- Last wheel of a walking toy's gearbox. It is fixed on the 3 mm steel crank shaft, which is knurled for it, and turns both legs' cranks.
- Levels x run along the shaft from the gearbox's middle.
- Driven 3.6:1 by a 10-tooth pinion, module 0.5, shift +0.3, at 11.55 mm centres, from x = -6.5 to -1.3.
- On the pinion's axis a 6.8 mm collar follows from x = -1.3, then a wheel of 18.7 mm from x = 2.8. A 4.6 mm boss ends at x = -6.5.
- The gearbox's inner wall is at x = -10.2.
- 60 rpm; 0.12 N m at most, where a clutch slips. Greased.
- Needed: 60,000 a year.

What worries me here is the grip on the shaft: 0.12 N m at a radius of 1.5 mm is 80 N round the bore. I therefore give the wheel a hub on both sides and use all the length there is, from -10 to 1.8. That is 11.8 mm of bore, 0.2 mm short of the wall and 1 mm short of the neighbouring wheel. The bore is 2.96 mm, a press of 0.04 mm on top of the knurl.

The 36 teeth are 4 mm wide, from -6 to -2, and so clear the boss by 0.5 mm and the collar by 0.7 mm. A tooth carries 0.12/0.009 = 13 N, at most about 27 MPa at its root, which moulded acetal stands.

The hubs are 6.6 mm across, with walls of 1.8 mm. Ring pockets 1.1 mm deep in both faces bring the web to the same 1.8 mm, so that the part cools evenly and the teeth stay true.

The model, in CadQuery:

```python
"""Output gear."""

import math
import cadquery as cq

MODULE = 0.5
SHIFT = 0.3
WHEEL_TEETH = 36
ROD_D = 3
OUTPUT_X = (-10, -6, -2, 1.8)


def sin(degrees):
    return math.sin(math.radians(degrees))


def cos(degrees):
    return math.cos(math.radians(degrees))


def tan(degrees):
    return math.tan(math.radians(degrees))


def polar(radius, degrees):
    return radius * cos(degrees), radius * sin(degrees)


def rod(d, start, end, draft=0.5):
    """A round boss or core pin, d across at start."""
    tip = d / 2 - abs(end - start) * tan(draft)
    return turned([(0, start), (d / 2, start), (tip, end), (0, end)])


def turned(points):
    """A profile of (radius, along) revolved about the x axis."""
    return cq.Workplane("XY").polyline([(x, r) for r, x in points]).close().revolve(360, (0, 0), (1, 0))


def toothed(count, shift, start, end):
    """Involute teeth of 20 degrees between two levels along x, the first on +y, thinned for backlash."""
    pitch = MODULE * count / 2
    base, tip, root = pitch * cos(20), pitch + MODULE * (1 + shift), pitch - MODULE * (1.25 - shift)

    def involute(r):
        a = math.acos(min(base / r, 1))
        return math.tan(a) - a

    def half(r):
        thickness = MODULE * (math.pi / 2 + 2 * shift * tan(20)) - 0.03
        return math.degrees(thickness / (2 * pitch) + involute(pitch) - involute(r))

    flank = [base, (base + tip) / 2, tip]
    profile = cq.Workplane("YZ", origin=(start, 0, 0))
    for k in range(count):
        at = 360 * k / count
        up, down = [polar(r, at - half(r)) for r in flank], [polar(r, at + half(r)) for r in flank[::-1]]
        feet = polar(root, at - half(root)), polar(root, at + half(root))
        profile = profile.lineTo(*feet[0]) if k else profile.moveTo(*feet[0])
        profile = (
            profile.lineTo(*up[0])
            .threePointArc(up[1], up[2])
            .lineTo(*down[0])
            .threePointArc(down[1], down[2])
            .lineTo(*feet[1])
        )
    return profile.close().extrude(end - start)


def bore(d, start, end, lead=0.25):
    """A hole along x with a lead-in at both ends."""
    r = d / 2
    return turned([(0, start), (r + lead, start), (r, start + lead), (r, end - lead), (r + lead, end), (0, end)])


def recess(inner, outer, face, floor):
    """A ring pocket that keeps a wheel's web as thin as its rim."""
    lean = abs(floor - face) * tan(3)
    return turned([(inner, face), (inner + lean, floor), (outer - lean, floor), (outer, face)])


start, back, face, end = OUTPUT_X
result = (
    toothed(WHEEL_TEETH, -SHIFT, back, face)
    .union(rod(6.6, back, start, 1))
    .union(rod(6.6, face, end, 1))
    .cut(recess(3.4, 6.8, back, back + 1.1))
    .cut(recess(3.4, 6.8, face, face - 1.1))
    .cut(bore(ROD_D - 0.04, start, end))
)
```
